An arm trainer's turret turns ±45° about a vertical axis on this spindle. Heights are from the base plate's underside, upward.

- Bearings: two angular-contact 7008 (40 x 68 x 15), at 0 to 15 and 80 to 95, to be preloaded against each other. Their housing ends at 95.
- Turret plate: its underside is at 105, with a 36 mm centring hole and six M5 screws on a radius of 29.
- Belt pulley: bore 40, from -23 to 0, with a key 6 x 6 x 18 centred at -10. A self-locking shaft nut M40 x 1.5, 9 thick, goes below it.
- A bundle of cables 25 across passes up the middle and twists with the turret.
- Overturning moment 300 N m when somebody leans on the arm; torque 70 N m at the end stops.
- Nothing may reach below -45.
- Indoor use, five a year.

Cables up the middle and a 300 N m moment call for a wide, strong tube. I turn it from 7075-T6, with both bearing seats and the thread in one chucking so that they run true. It is hard anodised, with the seats for bearings, pulley and key, the spigot and the threads masked: a coat 0.05 thick adds 0.05 to a diameter, and the spigot has only 0.04 of play.

The bore is 32 from height 6 upward. At the upper bearing the 40/32 section has 3,710 mm³, so 300 N m gives 81 MPa. Below, the bore narrows to 28, because the keyseat is 3.5 deep there and 2.5 mm of wall must remain.

The upper seat is a light press against a 47 mm shoulder. The lower one is a sliding fit, so that the nut, pushing through the pulley, can set the preload. The 70 mm flange starts at 98, 3 clear of the housing. Its 7 mm thickness is threaded right through for the six M5 screws, and a 4 mm spigot centres the turret plate. The lower end stops at -34, 2 mm past the nut.

The model, in build123d:

```python
"""Swing spindle."""

from math import cos, hypot, radians, sin
from build123d import *

PRESS = 0.01
SLIP = 0.01
PILOT = 0.04
DECK_T = 6
SWING_BELT_W = 9
BELT_GAP = 18
SWING_W = SWING_BELT_W + 2
SWING_SPAN = 95
SWING_BORE = 28
SWING_TOP, SWING_SPIGOT, TURRET_SCREW_R, SWING_KEY = SWING_SPAN + 10, 36, 29, (6, 6, 18, -10)
SWING_HOLLOW = (32, 6)
SWING_TEETH_Z = DECK_T - BELT_GAP - SWING_W
NUT_T = 9  # the size of a KM8 nut
UP = (0, 0, 1)
UNDER = (Align.CENTER, Align.CENTER, Align.MAX)
CUT = Mode.SUBTRACT


def polar(r, angle, centre=(0, 0)):
    return centre[0] + r * cos(radians(angle)), centre[1] + r * sin(radians(angle))


def around(r, count, start=0, centre=(0, 0)):
    return [polar(r, start + 360 * k / count, centre) for k in range(count)]


def level(points, z):
    return [(x, y, z) for x, y in points]


def broken(profile):
    """A half section's corners (r, z); a third number chamfers that corner."""
    points = []
    for before, (r, z, *edge), after in zip(profile[-1:] + profile, profile, profile[1:] + profile[:1]):
        for other in (before, after) if edge else ():
            step = edge[0] / hypot(other[0] - r, other[1] - z)
            points.append((r + (other[0] - r) * step, z + (other[1] - z) * step))
        points += [] if edge else [(r, z)]
    return points


def half_section(profile):
    with BuildSketch(Plane.XZ) as section:
        with BuildLine():
            Polyline(*broken(profile), close=True)
        make_face()
    return section.sketch


def seats(points, out):
    return [Plane(point, z_dir=out).location for point in points]


def drill(points, out, d, depth, sink=0):
    """Holes from points on a face that looks toward out; sink: the diameter of a 90 degree mouth."""
    with Locations(*seats(points, out)):
        Cylinder(d / 2, depth, align=UNDER, mode=CUT)
        if sink:
            Cone(d / 2, sink / 2, (sink - d) / 2, align=UNDER, mode=CUT)


SWING_END = SWING_TEETH_Z - NUT_T - 2
SWING_SPINDLE = [(SWING_BORE / 2, SWING_END, 1.5), (20 - PILOT / 2, SWING_END, 1.2), (20 - PILOT / 2, SWING_TEETH_Z + 1), (18.8, SWING_TEETH_Z + 1), (18.8, SWING_TEETH_Z + 4), (20 - PILOT / 2, SWING_TEETH_Z + 4),
                 (20 - PILOT / 2, 0), (20 - SLIP / 2, 1), (20 - SLIP / 2, SWING_SPAN - 17), (20 + PRESS / 2, SWING_SPAN - 16), (20 + PRESS / 2, SWING_SPAN), (23.5, SWING_SPAN), (23.5, SWING_SPAN + 3), (35, SWING_SPAN + 3, 0.5),
                 (35, SWING_TOP, 0.5), (SWING_SPIGOT / 2 - PILOT / 2, SWING_TOP), (SWING_SPIGOT / 2 - PILOT / 2, SWING_TOP + 4, 0.6), (SWING_HOLLOW[0] / 2, SWING_TOP + 4, 0.8),
                 (SWING_HOLLOW[0] / 2, SWING_HOLLOW[1]), (SWING_BORE / 2, SWING_HOLLOW[1] - 4)]


def key_seat(key, shaft_r, deep, side=Plane.YZ):
    """A DIN 6885 A keyseat along z."""
    wide, _, length, middle = key
    with BuildSketch(side.offset(shaft_r - deep)) as seat:
        with Locations((0, middle)):
            SlotOverall(length, wide, rotation=90)
    return seat.sketch


with BuildPart() as part:
    revolve(half_section(SWING_SPINDLE), Axis.Z)  # M40 x 1.5 at its lower end
    extrude(key_seat(SWING_KEY, 20, 3.5), 5, mode=CUT)
    drill(level(around(TURRET_SCREW_R, 6), SWING_TOP), UP, 5, 7)

result = part.part
```
